This part closes the front of a driverless truck's steel body, below its plastic hood. Heights run from the floor and widths from the truck's middle plane: behind the part lies a 20 mm deck, 228 to 248 high, whose front edge is an arc of 1,262 mm radius, and 293 mm out on each side it meets a 4 mm side panel that starts 36 mm above the floor. The hood's lower edge runs just above a line that is 253 high at the nose and rises 0.36 mm for every millimetre rearward; the part's ends lie 34 mm behind its nose. Two steel lugs, 120 to 175 out and 47 to 59 high, hang the bumper's front on it, two sensor leads with their plugs must pass through about 98 to the left and 105 up, and 300 are needed a year.

The part has to follow the deck's arc, carry two lugs and let leads through. I use 4 mm mild steel S235, like the side panels it meets, laser-cut flat and then rolled to about 1,267 mm outside. It lies against the deck's edge and is welded there and to both panels.

The lower edge is straight, 36 mm above the floor. The top edge is cut as a shallow arc, 253 high in the middle and 265 at the ends, because 34 mm of setback at 0.36 gives 12 mm of rise. That keeps an even seam under the hood.

A window of 220 × 84 with 12 mm corners passes the plugs. Centred 104 mm up, it ends 10 mm inside the lugs on each side and leaves a continuous strip 26 mm high below. It is cut before rolling, so its sides stand square to the curved sheet.

The model, in CadQuery:

```python
"""Tub front."""

import math
import cadquery as cq

HALF, KEEL = 380, 36
PANEL_T = 4
TUB_CORNER, TUB_CREASE_X, TUB_NOSE, FACET_ANGLE = -279, 293, -374, 35
TUB_CREASE = (TUB_CREASE_X, TUB_CORNER - (HALF - TUB_CREASE_X) * math.tan(math.radians(FACET_ANGLE)))
RIM_Z, RIM_SLOPE = 253, 0.36  # the tub's rim rises toward the rear
TUB_WINDOW = (220, 84, 104)


def make_tub_front():
    (x, y), (apex, radius) = TUB_CREASE, tub_apex()
    width, height, z = TUB_WINDOW
    angle = math.atan2(y - apex, x)
    sin, cos = math.sin(angle), math.cos(angle)
    center = apex + radius / cos
    inner = radius - PANEL_T
    end = (x - 0.75, y - 0.75 * (y - apex) / x)
    inner_end = (end[0] - PANEL_T * sin, end[1] + PANEL_T * cos)

    # a rolled sheet with short flat ends
    front = (
        cq.Workplane("XY", origin=(0, 0, KEEL))
        .moveTo(-end[0], end[1])
        .lineTo(-radius * sin, center - radius * cos)
        .threePointArc((0, center - radius), (radius * sin, center - radius * cos))
        .lineTo(*end)
        .lineTo(*inner_end)
        .lineTo(inner * sin, center - inner * cos)
        .threePointArc((0, center - inner), (-inner * sin, center - inner * cos))
        .lineTo(-inner_end[0], inner_end[1])
        .close()
        .extrude(rim_z(y) - KEEL)
    )

    rim = (
        cq.Workplane("XZ")
        .center(0, RIM_Z + radius / RIM_SLOPE)
        .circle(radius / RIM_SLOPE)
        .extrude(400)
    )

    # the window's sides are square to the rolled sheet
    depth = 20
    outside = cq.Sketch().rect(width, height).vertices().fillet(12).reset()
    inside = cq.Sketch().rect(width * (1 - depth / radius), height).vertices().fillet(12).reset()
    window = (
        cq.Workplane("XZ", origin=(0, TUB_NOSE - 2, z))
        .placeSketch(outside, inside.moved(cq.Location(cq.Vector(0, 0, -depth))))
        .loft(ruled=True)
    )
    return front.cut(rim).cut(window)


def rim_z(y):
    return RIM_Z + RIM_SLOPE * (y - TUB_NOSE)


def tub_apex():
    """Where the front's flat ends would meet on the centre line, and the outer radius of the roll between them."""
    sag = TUB_CREASE[1] - TUB_NOSE
    radius = (TUB_CREASE_X**2 + sag**2) / 2 / sag
    return TUB_CREASE[1] - TUB_CREASE_X**2 / (radius - sag), radius - 10


result = make_tub_front()
```
